- Two of these keep an indexing cam in the middle of its shaft, one on each side. 80 a year.
- Datum: the cam's middle, along the shaft. Shaft diameter 30.
- The cam's end face lies at 50 mm. The inner ring of a taper roller bearing begins at 68, with a shim of nominally 0.5 mm before it; the ring is about 39 across there.
- The cam's key is as long as the cam and lies in a closed seat in the shaft. It stands out to radius 18. Nothing else locates the shaft lengthwise, so the key's ends must be held.
- Axial load: up to 3 kN from the cam, besides the bearing preload.
- It turns in oil at 42.5 rpm.

The gap from cam to shim is 68 - 50 - 0.5 = 17.5 mm, and that is the spacer's length. Differences between housings are left to the shim, so all spacers can be alike.

The outside diameter has two jobs. It must cover the key's end, which reaches radius 18, and it should not stand past the bearing's inner ring of about 39. At 38 it does both. The two spacers trap the key between them, and the key holds the shaft.

The bore of 30.1 slides over the shaft. Inside the chamfers the end faces measure π/4 x (37² - 31.1²) = 316 mm², so 3 kN gives 10 MPa, and plain C45 is ample. The piece is turned and parted from tube, which leaves little to bore. Both ends are faced, since they pass on the preload, and the edges are chamfered.

The part in CadQuery (millimetres):

```python
"""Cam spacer. Its origin is on the shaft's axis, in the end face that meets the cam, 50 mm from the cam's middle; z runs toward the bearing."""

import cadquery as cq

LEAD_IN = 0.5
SHAFT_D = 30  # camshaft
BOX_Y = 92
BOX_WALL = 24
CAM_L = 100
SHIM = (42, 0.5)

CAM_SPACER_L = BOX_Y - BOX_WALL - CAM_L / 2 - SHIM[1]

result = (
    cq.Workplane("XY")
    .circle(38 / 2)
    .circle((SHAFT_D + 0.1) / 2)
    .extrude(CAM_SPACER_L)
    .edges("%CIRCLE")
    .chamfer(LEAD_IN)
)
```
